- The fixed half of a robot's gripper, for bottles and cans up to 70 mm across.
- Datum: the axis of the moving thumb. Heights run up from it.
- It mounts on the flat side of the thumb's servo, 10.5 mm from the axis. The side is 35 mm wide and ends 10.5 mm below the axis. Two M2.5 threads are 2 mm up, 22 mm apart.
- A plug socket, 7 mm tall and 3.4 mm wide, sits 11 mm up between them and must stay open. Another bracket covers the side from 16 mm up.
- The thumb is flat and 119 mm long. Shut, its padded face stands 14 mm from the axis, on the finger's side. It opens 60 degrees away.
- Four rubber pads, 24 x 9 x 2 mm, are glued on.
- Grip force: up to 29 N, 89 mm below the axis.
- Two a year.

A flat thumb needs a partner that wraps round a bottle. One strip of 3 mm 5052-H32, 30 mm wide and bent three times, does both: its gripping face bows out to about 36 mm from the axis, then hooks back so that its tip meets the thumb when shut. The inside radii are 6 mm, gentle for this sheet.

Bending is worst at the screws: 29 N × 91 mm = 2.6 N m. Between the two 3 mm holes the section is 24 × 3² / 6 = 36 mm³, which gives 73 MPa, well under the sheet's yield.

Lower down, an 8 mm slot parts the finger into two prongs, each 11 mm wide. They save weight, touch a can at two heights and leave room for a 9 mm pad on each.

The top ends 14 mm up, 2 mm short of the neighbouring bracket, with a notch 8 mm wide and 9 mm deep for the servo's plug.

CAD program (build123d, mm):

```python
"""Finger."""

import math
from build123d import *

CLEAR = {2.5: 2.9, 3: 3.4, 4: 4.5, 5: 5.5, 6: 6.6}
SERVO_W = 21
SERVO_SIDE_X = (2, 20)
SERVO_SIDE_Z = 11
FINGER_T, FINGER_W, FINGER_SLOT = 3, 30, 8
FINGER_LINE = [(SERVO_W / 2, 14), (SERVO_W / 2, -14), (36, -74), (33, -104), (2, -132)]  # its gripping face, from the thumb's axis
Y = Vector(0, 1, 0)


def tan(degrees):
    return math.tan(math.radians(degrees))


def punch(d, points):
    """Cuts round holes into the sketch being drawn."""
    with Locations(*points):
        Circle(d / 2, mode=Mode.SUBTRACT)


class Sheet:
    """Sheet metal, bent about lines along y. The section lists its underside's corners as (x, z); the metal lies to their left.

    The blank is drawn in u (along the section, from its first corner) and y.
    """

    def __init__(self, section, t, r=None):
        self.t, self.r = t, r or t
        self.k = 0.38 if self.r <= t else 0.43
        points = [Vector(x, 0, z) for x, z in section]
        ways = [(b - a).normalized() for a, b in zip(points, points[1:])]
        self.angles = [a.get_signed_angle(b, -Y) for a, b in zip(ways, ways[1:])]
        setbacks = [0, *((self.r + t * (a > 0)) * tan(abs(a) / 2) for a in self.angles), 0]
        self.spans, self.planes, u = [], [], 0
        for i, (way, angle) in enumerate(zip(ways, [*self.angles, 0])):
            straight = (points[i + 1] - points[i]).length - setbacks[i] - setbacks[i + 1]
            self.spans.append((u, u + straight))
            self.planes.append(Plane(origin=points[i] + way * (setbacks[i] - u), x_dir=way, z_dir=way.cross(Y)))
            u += straight + math.radians(abs(angle)) * (self.r + self.k * t)
        self.length = u

    def u(self, leg, x=None, z=None):
        """Where the point of a leg with this x, or this z, lies in the blank."""
        plane = self.planes[leg]
        return (x - plane.origin.X) / plane.x_dir.X if z is None else (z - plane.origin.Z) / plane.x_dir.Z

    def place(self, leg, u, y=0, up=0):
        """A place on a leg: u and y in the blank, so far above its underside."""
        return self.planes[leg].location * Pos(u, y, up)

    def formed(self, blank):
        """The blank as it leaves the brake."""
        with BuildPart() as piece:
            for plane, (start, end) in zip(self.planes, self.spans):
                with BuildSketch(plane):
                    add(blank)
                    with Locations((start, 0)):
                        Rectangle(end - start, 1000, align=(Align.MIN, Align.CENTER), mode=Mode.INTERSECT)
                extrude(amount=self.t, dir=plane.z_dir)
            for leg, angle in enumerate(self.angles):
                plane, start, end = self.planes[leg], self.spans[leg][1], self.spans[leg + 1][0]
                middle = Edge.make_line(((start + end) / 2, -500), ((start + end) / 2, 500))
                centre = plane.from_local_coords((start, 0, self.t + self.r if angle > 0 else -self.r))
                with BuildSketch(Plane(origin=plane.from_local_coords((start, 0, self.t / 2)), x_dir=Y, z_dir=plane.x_dir)):
                    for stretch in blank.face().intersect(middle):
                        with Locations((stretch.center().Y, 0)):
                            Rectangle(stretch.length, self.t)
                revolve(axis=Axis(centre, -Y if angle > 0 else Y), revolution_arc=abs(angle))
        return piece.part


def strip(start, end, wide, radius=2):
    """Draws a strip along u with rounded corners."""
    with Locations(((start + end) / 2, 0)):
        RectangleRounded(end - start, wide, radius)


FINGER = Sheet(FINGER_LINE, FINGER_T, 2 * FINGER_T)


def blank_finger():
    with BuildSketch() as blank:
        strip(0, FINGER.length, FINGER_W, 3)
        punch(CLEAR[2.5] + 0.1, [(FINGER.u(0, z=SERVO_SIDE_X[0]), s * SERVO_SIDE_Z) for s in (-1, 1)])
        with Locations((FINGER.length, 0)):
            SlotOverall(2 * (FINGER.length - FINGER.spans[1][0] - 20), FINGER_SLOT, mode=Mode.SUBTRACT)  # parts it into two prongs
        SlotOverall(18, FINGER_SLOT, mode=Mode.SUBTRACT)  # the gripper servo's plug
    return blank.sketch


result = FINGER.formed(blank_finger())
```
